Two loose wheels turn a crawler's belt at the front of each track. They need a fixed axle between two sliding blocks. Datum: axle centre, z along the axis, mm.

- Wheels centred at z ±111, each 34.75 long over its bushes' flanges. The plastic bushes have a 25 bore, which pressing in, cold and swelling close by up to 0.15. Sea water is the only lubricant.
- Blocks: bores 24.8, open from z ±128.8 to their floors at ±147, each with an M10 screw along the axis.
- A guide plate takes the side load. It lies from 16.65 to 29.35 below the axis at z 0, with a slot 12.4 wide along the travel.
- Load: 3.4 kN backward, shared by the wheels; 0.5 kN sideways.
- Sand, salt water, no seals.
- 40 a year.

Plastic bushes running in sandy sea water need a smooth metal surface that does not rust, so the axle is turned from bright 316 bar and passivated.

The journals are 24.75 mm. When a bush has closed by 0.15, 0.1 mm of play is left, and the wheel still turns. Between z ±93.2 the bar keeps its 28.575 mm. Those shoulders stop each wheel from moving inward, with 0.4 mm of play, and the blocks' faces stop it on the other side.

Each wheel brings 1.7 kN, 27 mm from the middle of its block's seat: 46 N m, or 31 MPa in the journal. That is far below the yield of 316, so the bushes set the diameter rather than strength.

Each end has an M10 thread 22 deep for the block's screw. A reamed hole in the middle, 19.5 deep, holds a pressed 12 × 35 dowel that runs in the guide's slot. It lies near the neutral axis of the belt's pull, where it costs little strength.

The part in CadQuery (millimetres):

```python
"""Idler axle. x points down, at the guide plate."""

import cadquery as cq

SMALL_PORT, LARGE_PORT = 11.11, 15.88  # 7/16-20 and 5/8-18 UNF, which this axle does not use
THREAD_PITCH = {3: 0.5, 4: 0.7, 5: 0.8, 6: 1, 8: 1.25, 10: 1.5, 12: 1.75, SMALL_PORT: 1.27, LARGE_PORT: 1.41}
DOWEL_FIT = 0.02  # the dowel's hole is reamed this much tight
WINDOW_U = 111
IDLER_W = 31.75
AXLE_D = 28.575
BUSH_D = 25
AXLE_END_U = 147
BUSH_FLANGE = 1.5
JOURNAL_D = BUSH_D - 0.25  # pressing in, cold and swelling close a bush by 0.15
BIG_DOWEL = (12, 35)
GUIDE_SEAT = 19.5
THRUST_U = IDLER_W / 2 + BUSH_FLANGE + 0.4


def tap_drill(size):
    return round(size - THREAD_PITCH[size], 1)


def tapped(body, face, size, depth):
    """Blind threads, with the tap drill two pitches deeper."""
    return (
        body.faces(face)
        .workplane(origin=(0, 0, 0))
        .cboreHole(tap_drill(size), size, depth, depth + 2 * THREAD_PITCH[size])
    )


def turned(*profile):
    """Revolves (diameter, z) corners about z."""
    return cq.Workplane("XZ").polyline([(d / 2, z) for d, z in profile]).close().revolve(360, (0, 0), (0, 1))


shoulder = WINDOW_U - THRUST_U
half = [(0, AXLE_END_U), (JOURNAL_D - 2, AXLE_END_U), (JOURNAL_D, AXLE_END_U - 1), (JOURNAL_D, shoulder), (AXLE_D, shoulder)]
axle = turned(*[(d, -z) for d, z in half], *half[::-1])
for end in (">Z", "<Z"):
    axle = tapped(axle, end, 10, 22)
dowel_hole = (
    cq.Workplane("YZ", origin=(AXLE_D / 2 - GUIDE_SEAT, 0, 0))
    .circle((BIG_DOWEL[0] - DOWEL_FIT) / 2)
    .extrude(AXLE_D)
)
axle = axle.cut(dowel_hole)

result = axle
```
